A ring-shaped rubber bladder hangs in a channel under the base of a wafer polishing head. A ring inside the bladder must hold it there, seal it and let its air in.

Depths are from the channel's flat roof.
- Bladder: 17 mm wide inside, on 158 mm mean diameter. Its two 1.2 mm lips turn inward under the roof and end in 2.5 mm beads on 146.8 and 169.2 mm diameter, 8.7 mm apart. Squeeze lips and beads 20 to 25%.
- The bladder's floor can rise to a depth of 7.8 mm.
- Twelve M3 screws come down through the roof on a 156 mm circle and end at 4 mm. They are 30° apart from 0°, but the first sits at -8°.
- Air enters by a 2.5 mm hole in the roof at 79 mm radius and -45°, sealed by a 3 × 1.5 mm O-ring.
- The bladder holds 45 kPa. The screw heads stand in a chamber at up to 74 kPa, which must not leak into it.
- Dry air, 60 °C; 400 a year.

The squeeze on the rubber should come from the metal, not from how hard a fitter turns the screws. A rib 8 mm wide therefore lands on the roof and passes between the beads. Beside it the shoulders lie 0.95 mm lower, which squeezes the 1.2 mm lips 21%. Grooves 1.9 mm below the roof squeeze the beads 24%.

The screws enter from a chamber at higher pressure, so their threads are blind; through holes would let that air into the bladder. The drill must be flat-ended, as a common 118° point would reach 0.75 mm further and leave only 0.25 mm. It goes 6.5 mm deep and leaves 1 mm of metal in a height of 7.5 mm. That height also stays 0.3 mm clear of the raised floor.

A 2.5 mm hole leads the air through the rib, with a seat 1.2 mm deep for the O-ring, squeezed 20%. One screw hole is 8° out of step, so this hole can only meet the one in the base.

The ring is turned from 6061, drilled, tapped and anodised. Its outer corners are rounded by 0.8 and 1 mm where the rubber bends around them.

CAD program (FreeCAD, mm):

```python
"""Bladder clamp. Heights run up from its underside, so the channel's roof is at 7.5."""

import FreeCAD as App
import Part
from FreeCAD import Vector
from math import cos, radians, sin, sqrt


def polar(r, angle):
    return (r * cos(radians(angle)), r * sin(radians(angle)))


def circle(r, n, start=0):
    return [polar(r, start + 360 * k / n) for k in range(n)]


def keyed_circle(r, n):
    """A bolt circle with one hole 8 degrees out of step, so that its pieces fit one way only."""
    return [polar(r, -8), *circle(r, n)[1:]]


PITCH = {3: 0.5, 4: 0.7, 5: 0.8, 12: 1}
SEAL_DEPTH = 1.2  # seats of the O-rings of 1.5 cord
SLOT_ANGLE = 45
BLADDER_ANGLE = SLOT_ANGLE + 270
BLADDER_R, BLADDER_W, BLADDER_GAP, RIB_W, BLADDER_CLAMP_T = 79, 17, 0.95, 8, 7.5
BLADDER_BEAD_W = 3.2
BLADDER_BEAD_DEPTH = 1.9
BLADDER_SCREWS, BLADDER_THREAD = keyed_circle(78, 12), 5.5
AIR_D = 2.5
FEED_SEAL_D = 6.2
BLADDER_FEED = polar(BLADDER_R, BLADDER_ANGLE)


def bent_line(corners):
    """A closed line through (r, z) corners; a third number is the radius of that square corner."""
    points = [Vector(c[0], 0, c[1]) for c in corners]
    bends = []
    for i, (p, c) in enumerate(zip(points, corners)):
        radius = c[2] if len(c) > 2 else 0
        back = (points[i - 1] - p).normalize() * radius
        ahead = (points[(i + 1) % len(points)] - p).normalize() * radius
        middle = p + (back + ahead) * (1 - sqrt(0.5))
        bends.append((p + back, middle, p + ahead, radius))
    edges = []
    for i, (start, middle, end, radius) in enumerate(bends):
        edges.append(Part.LineSegment(bends[i - 1][2], start).toShape())
        if radius:
            edges.append(Part.Arc(start, middle, end).toShape())
    return Part.Wire(edges)


def turned(corners):
    return Part.Face(bent_line(corners)).revolve(Vector(0, 0, 0), Vector(0, 0, 1), 360)


def holes(points, d, z, depth):
    """Holes from height z: upward, or downward if the depth is negative."""
    return [Part.makeCylinder(d / 2, abs(depth), Vector(x, y, min(z, z + depth))) for x, y in points]


def tapped(points, size, z, depth):
    return (holes(points, size, z, depth)
            + holes(points, size - PITCH[size], z, depth + 2 * PITCH[size] * depth / abs(depth)))


# The bead's groove runs along the foot of the rib
CLAMP_HALF = [
    (BLADDER_W / 2, 0, 1),
    (BLADDER_W / 2, BLADDER_CLAMP_T - BLADDER_GAP, 0.8),
    (RIB_W / 2 + BLADDER_BEAD_W, BLADDER_CLAMP_T - BLADDER_GAP),
    (RIB_W / 2 + BLADDER_BEAD_W, BLADDER_CLAMP_T - BLADDER_BEAD_DEPTH),
    (RIB_W / 2, BLADDER_CLAMP_T - BLADDER_BEAD_DEPTH),
    (RIB_W / 2, BLADDER_CLAMP_T),
]
BLADDER_CLAMP = [(BLADDER_R + r, *c) for r, *c in CLAMP_HALF] + [(BLADDER_R - r, *c) for r, *c in CLAMP_HALF[::-1]]

# Lies in the bladder, and pinches both its beads against the base
clamp = turned(BLADDER_CLAMP)
clamp = clamp.cut(
    tapped(BLADDER_SCREWS, 3, BLADDER_CLAMP_T, -BLADDER_THREAD)
    + holes([BLADDER_FEED], AIR_D, 0, BLADDER_CLAMP_T)
    + holes([BLADDER_FEED], FEED_SEAL_D, BLADDER_CLAMP_T, -SEAL_DEPTH)
)

result = clamp
Part.show(result)
```
